The working end of a robot's spatula turns and scrapes up to 4 kg of food in a steel bowl 392 mm across and 120 mm deep, whose bottom curves at a radius of 180 mm and whose surface reaches 300 °C. It is carried by a steel tang, 4 mm thick: measured from the tang's bend, a strap 12 mm wide widens from 34 mm on into a paddle 44 mm wide that ends at 76 mm. The robot presses with up to 28 N; the blade must not scratch the bowl or hold food in gaps, and 200 are needed a year.

It must follow a curved hot surface, stay on its tang and rinse clean.

I press it from silicone round the tang, which leaves no gap for food and needs no screws. The tang is first degreased and coated with a food-safe primer for silicone: on bare steel the silicone would not bond, and fat would creep in along the strap. Silicone is soft enough to spare the bowl, but it stands 300 °C only briefly. It has to keep moving there, and its life needs a test.

The blade is 94 mm wide and 9 mm thick, and starts as a 16 mm neck round the strap. That puts 2.5 mm of silicone over the paddle on one side and 1.3 mm on the other, where a dish 1.2 mm deep is sunk. The paddle stiffens the root. One that ends at 76 mm leaves the last 46 mm or so free, and they fold before they can scrape at 28 N. Even in silicone of 80 Shore A, about 9 MPa, that force across the tip bends a plain strip 90 mm wide, 7.8 mm thick and 46 mm long by 28 × 46³ / (3 × 9 × 3560) = 28 mm, and a bevel weakens it further. So I ask the tang's designer to run the paddle on from 76 to 104 mm, and to widen it evenly from 44 mm to 74 mm at that end, since silicone beside a narrower one folds back. The blade is drawn round that paddle, and its silicone is 80 Shore A. That leaves 18 mm free to bend into the bowl's curve: 28 × 18³ / (3 × 9 × 3560) = 1.7 mm as a plain strip and about 2.6 mm with the bevel counted.

Over the last 12 mm one face is bevelled along the tip's curve, down to an edge that gets under the food. The bevel starts beyond the paddle's end, which keeps its 2.5 mm of silicone; a straight one over the last 26 mm would leave 0.7 mm there. The edge is about 2 mm thick in the middle and 1.7 mm toward the corners; the rims beside the dish end about 3 mm thick. The tip's middle is an arc of 150 mm, tighter than the bowl's 180 mm, so with the blade square to the bowl its corners clear by 0.3 mm. When the blade leans 30° they touch first, by about 1 mm, and the silicone gives that much.

The model, in FreeCAD:

```python
"""Blade."""

import FreeCAD as App
import Part
from FreeCAD import Vector
from math import sin, tan

TANG_WIDE = 12
TANG_THICK = 4
BLADE_START, BLADE_LONG, BLADE_WIDE, BLADE_THICK = 8, 116, 94, 9


def outline(corners):
    """A face through corners (x, y) or (x, y, radius)."""
    points = [Vector(c[0], c[1], 0) for c in corners]
    ends, arcs = [], []
    for i, (x, y, *r) in enumerate(corners):
        p = points[i]
        if not r:
            ends.append((p, p))
            arcs.append(None)
            continue
        u = (points[i - 1] - p).normalize()
        v = (points[(i + 1) % len(points)] - p).normalize()
        angle = u.getAngle(v) / 2
        reach = r[0] / tan(angle)
        start, end = p + u * reach, p + v * reach
        middle = p + (u + v).normalize() * (r[0] / sin(angle) - r[0])
        ends.append((start, end))
        arcs.append(Part.Arc(start, middle, end).toShape())
    edges = []
    for i, arc in enumerate(arcs):
        if arc:
            edges.append(arc)
        edges.append(Part.LineSegment(ends[i][1], ends[(i + 1) % len(ends)][0]).toShape())
    return Part.Face(Part.Wire(edges))


def slab(face, low, high):
    """Extrudes a face from low to high along z."""
    return face.translated(Vector(0, 0, low)).extrude(Vector(0, 0, high - low))


def tang_in_blade():
    """The steel tang beyond its bend; its paddle stiffens the blade up to 18 mm from the tip"""
    return slab(outline([(-TANG_WIDE / 2, 0), (TANG_WIDE / 2, 0), (TANG_WIDE / 2, 34, 6), (22, 52, 6), (37, 104, 6), (-37, 104, 6), (-22, 52, 6), (-TANG_WIDE / 2, 34, 6)]), -TANG_THICK / 2, TANG_THICK / 2)


def blade_body():
    """Silicone of 80 Shore A, with a shallow dish that runs out at the tip between two thick rims, and a bevelled edge."""
    half, tip, top = BLADE_WIDE / 2, BLADE_START + BLADE_LONG, BLADE_THICK / 2
    blade = slab(outline([(-8, BLADE_START), (8, BLADE_START), (8, 28, 14), (half - 4, 54, 38), (half, tip - 8, 5), (0, tip + 1, 150), (-half, tip - 8, 5), (4 - half, 54, 38), (-8, 28, 14)]), -top, top)
    dish = slab(outline([(0, 35, 18), (half - 10, 60, 28), (half - 5, tip + 20), (5 - half, tip + 20), (10 - half, 60, 28)]), -top - 1, 1.2 - top)
    hub = tip + 1 - 150 * Vector(half, 9, 0).Length / half  # the centre of the tip's arc, which the bevel follows
    base, high = Vector(0, hub, 2.2 - top), 2 * top - 2.2
    bevel = Part.makeCylinder(160, high, base).cut(Part.makeCone(152, 138, high, base))
    return blade.cut(dish).cut(bevel)


tang = tang_in_blade()
result = blade_body().cut(tang)
Part.show(result)
```
